- Closes the inner end of a rotating brush roller on a pool robot and holds its bearing bush.
- Datum: the plug's face toward the robot's centre; depth runs into the roller.
- Roller tube: ABS, 63 mm outside, 57 mm inside, end at depth 4 mm. A rubber mat 68 mm across surrounds it and must not creep off the end.
- Bearing bush: 16 mm body that snaps through a 3 mm wall. Its 20 mm flange seats at depth 5.8 mm.
- Fixed support hub: 18 mm across; enters 4.5 mm past the face. The plate that carries it stands 1.4 mm clear of the face and covers it to about 25 mm from the axis.
- Brush drag: about 6 N at the fin tips, 53 rpm.
- The roller must flood as the robot sinks and drain as it is lifted.
- 40,000 a year, for chlorinated water.

The roller has to hold a bearing yet let water through its end. I mould the plug in ABS, the tube's own material, so that solvent cement can join the two.

A spigot 56.9 mm across enters the tube by 11 mm. The flange outside it is 70 mm across, 1 mm proud of the mat all round, which keeps the mat in place.

In the middle, a cup 24.8 mm wide clears the 18 mm support hub. Its floor lies at 5.8 mm and is 3 mm thick, as the snap-in bush needs, with a chamfer to guide it.

Between cup and spigot the web is 2.5 mm thick and has six windows. Together they open about 840 mm², but the support's plate covers them at a distance of 1.4 mm. The water has to pass the gap round their rim, 2π × 25.6 × 1.4 = 225 mm². With the roller half full, half of that gap lies under water, at a mean head of 16 mm, and the other half lets air in. With a discharge coefficient of 0.6 the water leaves at 0.6 × √(2 × 9.81 × 0.016) = 0.34 m/s, or 38 ml/s. At that rate the roller's 0.32 litres take 8 seconds by this end alone; the flow slackens toward the end, so I reckon with 10 to 15. That is not fast, but the roller does flood and drain. The bridges left between them carry the small brush load.

The part in CadQuery (millimetres):

```python
"""Idle plug. z = 0 is the face toward the robot's centre; depth into the roller runs toward -z."""

import cadquery as cq

WALL = 2.5
BRUSH_X = (3, 137)
PLUG_R, PLUG_T = 35, 4
FLOOD_WINDOWS, FLOOD_ANGLE, FLOOD_R = 6, 44, 25.6  # in each end plug: the rollers fill as the robot sinks, and drain as it is lifted
TUBE_D, TUBE_T = 63, 3
BRUSH_BUSH_D = 16
SUPPORT_HUB_L = 15
BUSH_GRIP = 3
IDLE_SEAT = SUPPORT_HUB_L / 2 + 1.3 - BRUSH_X[0]


def half_section(points):
    """Radii and heights, ready to revolve about z."""
    return cq.Workplane("XZ").polyline(points).close()


def sector(points, angle):
    """Radii and heights, swept evenly to both sides of +x."""
    return half_section(points).revolve(angle, (0, 0, 0), (0, 1, 0)).rotate((0, 0, 0), (0, 0, 1), -angle / 2)


def plug_flange(hub):
    """The pale flange, and the spigot that is cemented in the brush tube."""
    r = TUBE_D / 2 - TUBE_T - 0.03
    return half_section([(hub, 0), (PLUG_R, 0), (PLUG_R - 0.1, -PLUG_T), (r, -PLUG_T), (r - 0.1, -14), (r - 0.8, -15), (r - 2, -15), (r - 2.3, -WALL), (hub, -WALL)])


def flood_windows(inner):
    window = sector([(inner, -WALL), (FLOOD_R, -WALL), (FLOOD_R, 0), (inner, 0)], FLOOD_ANGLE)
    return [window.rotate((0, 0, 0), (0, 0, 1), 360 / FLOOD_WINDOWS * (k + 0.5)) for k in range(FLOOD_WINDOWS)]


r = BRUSH_BUSH_D / 2
part = plug_flange(14).revolve(360, (0, 0, 0), (0, 1, 0))
for window in flood_windows(17):
    part = part.cut(window)
seat = half_section([(12.4, 0), (15, 0), (14.6, -IDLE_SEAT - BUSH_GRIP), (r, -IDLE_SEAT - BUSH_GRIP), (r, -IDLE_SEAT - 0.4), (r + 0.4, -IDLE_SEAT), (12.1, -IDLE_SEAT)]).revolve(360, (0, 0, 0), (0, 1, 0))

result = part.union(seat)
```
